Needed: a removable tray that holds the battery under a toy quadcopter. A child must not open it by hand. Dimensions in mm; x and y from the toy's axis, heights from the table.

- It closes against a deck at height 15.
- Cell: 20 x 31.5 x 7, up to 32 long, lying along y. A deck stop ends its room at y = +13.4, the tray at the other side. Its plug hangs beyond the stop, to y = 16.9 and down to 9.7. A foam pad above needs about 2.
- Ribs under the deck reach x = ±11.1 and down to 10.4.
- Sensor tubes begin at x = 12.45.
- Two round bosses, diameter 4.0, at y = ±21.8, undersides at 13.0, take screws of 2 x 8: head 3.5, thread 3.7 long, waist 1.4. The screws must stay with the tray.
- Load: 90 N downward on one end for ten seconds.
- The cell gets warm.
- Keep 3 clear of the table.
- 200,000 a year.

The pull on one end decides the material: ABS is stiffer than PP, so the rim gapes less. The tray is injection moulded with 1.05 mm walls, 24.6 x 39.8 mm outside. That passes outside the deck's ribs and inside the sensor tubes. Its underside is at 5 mm. The end wall leaves 32.2 mm from the stop, enough for the longest cell.

A tower stands on each end wall, with a cup that takes the boss with 0.2 mm of play all round. At its foot is a keeper 1.0 mm thick with a 1.6 mm hole. The screw's waist turns in it, but the 2 mm thread cannot pass. Above it, a 2.3 mm relief gives the thread room to back out: it is 3.9 mm high and the thread is 3.7 mm long, so the tip leaves the boss 0.2 mm before the thread meets the keeper. That sets the tower's foot at 8.1, where 3.1 mm of thread enters the boss. A foot at 8.7 would let the whole thread in, but leave a relief of only 3.3 mm: the thread would run into the keeper with 0.4 mm still in the boss, and the screw might wind on out of the tray.

With 90 N on one end the nearer screw takes 86 N. Its head bears on π/4 x (3.5² - 1.6²) = 7.6 mm² of the keeper, or 11 MPa.

Five slots, 2.0 mm wide at the underside and narrowing upward by 3° a side, open each end to air. The middle one stops below the tower.

The part in CadQuery (millimetres):

```python
"""Battery tray."""

import math
import cadquery as cq

DRAFT = 0.6  # degrees, on every moulded face along the pull
SHUT_OFF = 3  # degrees, where a mould's steel slides on steel
CHAMFER = 0.3  # from the top of each middle slot up to the tower's foot
CAPTIVE_THREAD = 3.7
CAPTIVE_BOSS_D = 4.0
KEEPER_D = 1.6
KEEPER_T = 1.0
RELIEF_D = 2.3
RELIEF_PLAY = 0.2  # the relief is so much higher than the thread is long, so that the thread leaves the boss before it meets the keeper
ABS_WALL = 1.05
DECK_Z = 15.0
BAY_W, BAY_L, BAY_ROUND, BAY_Z = 24.6, 39.8, 3.0, 5.0
VENT_W, VENT_PITCH, VENT_COUNT, VENT_TOP, VENT_ROUND = 1.6, 4.4, 5, 11.0, 0.6
TRAY_BOSS_Z, TOWER_D, CUP_D, BOSS_PLAY = 13.0, 4.6, 6.2, 0.2  # the tray hangs by a tower at each end, whose cup takes one of the two round bosses
TOWER_Z = TRAY_BOSS_Z - (CAPTIVE_THREAD + RELIEF_PLAY + KEEPER_T)
EAR_R = 21.8


def lean(height, angle=DRAFT):
    """What the draft takes off over that height."""
    return height * math.tan(math.radians(angle))


def tray_vents(xs, top):
    """Slots round the lower edge of both end walls: they taper as a shut-off, and their top corners are round."""
    y = (BAY_L - ABS_WALL) / 2
    return (
        cq.Workplane("XY", origin=(0, 0, BAY_Z - 1))
        .pushPoints([(x, side * y) for x in xs for side in (-1, 1)])
        .rect(VENT_W + 2 * lean(VENT_TOP - BAY_Z - 1, SHUT_OFF), ABS_WALL + 2)
        .extrude(top - (BAY_Z - 1), taper=SHUT_OFF)
        .faces(">Z")
        .edges("|Y")
        .fillet(VENT_ROUND)
    )


def tray_towers(d, bottom):
    """Stand out of the end walls, along y."""
    return (
        cq.Workplane("XY", origin=(0, 0, DECK_Z))
        .pushPoints([(0, EAR_R - 1.5), (0, 1.5 - EAR_R)])
        .slot2D(3 + d, d, 90)
        .extrude(bottom - DECK_Z, taper=DRAFT)
    )


def tray_body(inset):
    plan = cq.Sketch().rect(BAY_W - 2 * inset, BAY_L - 2 * inset).vertices().fillet(BAY_ROUND - inset)
    return (
        cq.Workplane("XY", origin=(0, 0, DECK_Z))
        .placeSketch(plan)
        .extrude(BAY_Z + inset - DECK_Z, taper=DRAFT)
        .faces("<Z")
        .edges()
        .fillet(1.4 - inset)
    )


def make_battery_tray():
    tray = (
        tray_body(0)
        .union(tray_towers(TOWER_D, TOWER_Z))
        .union(tray_towers(CUP_D, TRAY_BOSS_Z - ABS_WALL))
        .cut(tray_body(ABS_WALL))
    )
    # The middle one of each end stops under the tower
    tray = tray.cut(tray_vents([x for x in row(VENT_COUNT, VENT_PITCH) if x], VENT_TOP))
    tray = tray.cut(tray_vents([0], TOWER_Z - CHAMFER))
    keeper, cup = TOWER_Z + KEEPER_T, CAPTIVE_BOSS_D / 2 + BOSS_PLAY
    bore = (
        cq.Workplane("XZ", origin=(0, EAR_R, 0))
        .polyline([(0, TOWER_Z), (KEEPER_D / 2, TOWER_Z), (KEEPER_D / 2, keeper), (RELIEF_D / 2, keeper), (RELIEF_D / 2 + lean(TRAY_BOSS_Z - keeper), TRAY_BOSS_Z),
                   (cup - lean(DECK_Z - TRAY_BOSS_Z), TRAY_BOSS_Z), (cup, DECK_Z), (0, DECK_Z)])
        .close()
        .revolve(360, (0, 0), (0, 1))
    )
    return tray.cut(bore).cut(bore.mirror("XZ"))


def row(count, pitch):
    return [(k - (count - 1) / 2) * pitch for k in range(count)]


result = make_battery_tray()
```
